The holding brake of a robot's lift needs a fixed surface for its friction disc to press on. Take the motor's axis as datum. Two standoffs, 12 mm across, come down from the motor's mounting 35 mm to each side; each ends in a spigot of 8 mm diameter, 1.5 mm long, with an M4 screw through it. The brake, 56 mm across, hangs below on three M3 screws, evenly spaced on a 48 mm circle, one of them square to the line of the standoffs. Its friction disc is 41 mm across. A turning square, 15.3 mm over its corners, passes through the middle. Torque is 1.5 N m, and the surface must stay dry. 2,000 a year.

What matters here is one flat, hard-wearing face in line with the motor. I laser the outline from C45 plate and grind the underside, which is left bare and dry for the friction lining.

The plate is a 58 mm disc with two 14 mm wide ears to reach the standoffs. Seats of 8 mm diameter, 2 mm deep, take the spigots, so the plate is centred by them and not by the screws. The 1.5 mm spigots do not bottom, and the standoffs' shoulders set the height. Each standoff sees only 1.5 / 0.07 = 21 N sideways.

At 4.5 mm thick, 2.5 mm remains under each seat, and the three M3 threads have ample depth. The 20 mm bore clears the turning square by more than 2 mm.

The part in FreeCAD (millimetres):

```python
"""Brake plate. Its underside, ground and dry, is the brake's counter-face."""

import math
import FreeCAD as App
import Part
from FreeCAD import Vector

CLEAR = {3: 3.4, 4: 4.5, 5: 5.5, 6: 6.6, 8: 9, 10: 11}
BRAKE_D = 56
BRAKE_CIRCLE = 48
BRAKE_PLATE_T, BRAKE_PLATE_BORE, BRAKE_EAR = 4.5, 20, 14
STANDOFF_X = 35
STANDOFF_SPIGOT = (8, 1.5)
STANDOFF_SEAT = 2


def circle_of(diameter, count, start=0, centre=(0, 0)):
    turns = [math.radians(start + 360 * k / count) for k in range(count)]
    return [(centre[0] + diameter / 2 * math.cos(a), centre[1] + diameter / 2 * math.sin(a)) for a in turns]


BRAKE_HOLES = circle_of(BRAKE_CIRCLE, 3, 90)
STANDOFFS = [(STANDOFF_X, 0), (-STANDOFF_X, 0)]


def brake_plate_outline():
    radius = BRAKE_D / 2 + 1
    ear = BRAKE_EAR / 2
    blend = 3
    # centre of the blend between the disc and the ear's straight side
    cy = ear + blend
    cx = math.sqrt((radius + blend) ** 2 - cy ** 2)
    on_disc = Vector(cx, cy, 0) * (radius / (radius + blend))
    towards = Vector(-cx / (radius + blend), -cy / (radius + blend) - 1, 0).normalize()
    middle = Vector(cx, cy, 0) + towards * blend
    side = Vector(cx, ear, 0)
    corner = Vector(STANDOFF_X, ear, 0)

    def at(p, sx, sy):
        return Vector(sx * p.x, sy * p.y, 0)

    # counter-clockwise, each half from its ear over the disc to the other ear
    edges = []
    for s in (1, -1):
        edges += [
            Part.Arc(at(corner, s, -s), Vector(s * (STANDOFF_X + ear), 0, 0), at(corner, s, s)).toShape(),
            Part.LineSegment(at(corner, s, s), at(side, s, s)).toShape(),
            Part.Arc(at(side, s, s), at(middle, s, s), at(on_disc, s, s)).toShape(),
            Part.Arc(at(on_disc, s, s), Vector(0, s * radius, 0), at(on_disc, -s, s)).toShape(),
            Part.Arc(at(on_disc, -s, s), at(middle, -s, s), at(side, -s, s)).toShape(),
            Part.LineSegment(at(side, -s, s), at(corner, -s, s)).toShape(),
        ]
    return Part.Face(Part.Wire(edges))


plate = brake_plate_outline().extrude(Vector(0, 0, BRAKE_PLATE_T))
plate = plate.cut(Part.makeCylinder(BRAKE_PLATE_BORE / 2, BRAKE_PLATE_T))
for x, y in STANDOFFS:
    plate = plate.cut(Part.makeCylinder(CLEAR[4] / 2, BRAKE_PLATE_T, Vector(x, y, 0)))
    plate = plate.cut(Part.makeCylinder(STANDOFF_SPIGOT[0] / 2, STANDOFF_SEAT,
                                        Vector(x, y, BRAKE_PLATE_T - STANDOFF_SEAT)))
for x, y in BRAKE_HOLES:
    plate = plate.cut(Part.makeCylinder(3 / 2, BRAKE_PLATE_T, Vector(x, y, 0)))

result = plate
Part.show(result)
```
